- Right wall of an under-desk filing pedestal. Sizes run back, up and inward from its lower front outer corner.
- Back panel: outer face 536.2 back, edge 3 inward, with a 23 wide flange along its top.
- Three cross rails: tops 683.2 up, ends 4.5 inward, at 25–84, 227–333 and 447–533 back.
- Fascia tongue, level with the wall's top: edge 26 inward.
- Two base channels end on the inner face, 1.5 to 22.5 up. The front one's face is flush with the wall's front from 12.3 inward.
- Two uprights stand on the inner face, centred 58 and 480 back, and reach 23.4 inward.
- Drawer bumpers, 8 across, strike the front 6.5 inward.
- Load: 450 N from the worktop, 380 N from the drawers.
- Dry office. 20,000 a year.

The back and the three rails weld to this wall's edges, so these are turned in as flanges. It is 0.76 mild steel, blanked in a die, folded on the brake, spot welded and powder coated. 450 + 380 N over 0.76 × 537 is only 2 MPa; the uprights stiffen the thin sheet against buckling.

The top flange is 24 wide. That gives the rails a 19.5 lap and stops 2 short of the fascia's tongue. The front flange is 12, enough flat for an 8 mm bumper, and it just clears the front channel. The rear flange is 40, because the uprights block an electrode for the first 23; the welds to the back go in the last 16. The bottom flange is 12.

At the rear top corner the flange is mitred to meet the back's. Elsewhere flanges stop 2.3 short of the corners, so the folds don't run into each other.

CAD program (CadQuery, mm):

```python
"""Right side. x runs outward from the middle of the pedestal, y back, z up; the brief's corner is at (190.5, 0, 0)."""

import cadquery as cq

T = 0.76  # 22 gauge: panels, fascia, drawer bodies
R, GAP = 1, 0.5  # inside radius of bends; room between flanges
CORNER = R + T + GAP  # a flange stops so far short of a corner
W, D, H = 381, 537, 684
TOP_FLANGE, JAMB = 24, 12
SILL, BACK_LAP = 12, 40  # bottom flanges; rear flanges, welded inboard of the uprights


def folded(plane, near, far, width, length):
    """Sheet bent into a channel, reaching equally to both sides of the plane."""
    x = W / 2
    return (
        plane.moveTo(x - near, 0)
        .lineTo(x - R - T, 0)
        .tangentArcPoint((R + T, R + T))
        .lineTo(x, width - R - T)
        .tangentArcPoint((-R - T, R + T))
        .lineTo(x - far, width)
        .lineTo(x - far, width - T)
        .lineTo(x - T - R, width - T)
        .tangentArcPoint((R, -R))
        .lineTo(x - T, T + R)
        .tangentArcPoint((-R, -R))
        .lineTo(x - near, T)
        .close()
        .extrude(length / 2, both=True)
    )


# What is cut off the top flange of a side at a rear corner
x, y, reach = W / 2, D - GAP, 2 * TOP_FLANGE
mitre = (
    cq.Workplane("XY", origin=(0, 0, H))
    .polyline([(x, y), (x - reach, y - reach), (x - reach, y)])
    .close()
    .extrude(-(R + T))
)

# Sides and back are three lapped panels, since a whole wrapper fits no die or brake
elevation = folded(cq.Workplane("XZ", origin=(0, D / 2, 0)), SILL, TOP_FLANGE, H, D - 2 * CORNER)
plan = folded(cq.Workplane("XY", origin=(0, 0, H / 2)), JAMB, BACK_LAP, D, H - 2 * CORNER)

result = elevation.cut(mitre).union(plan)
```
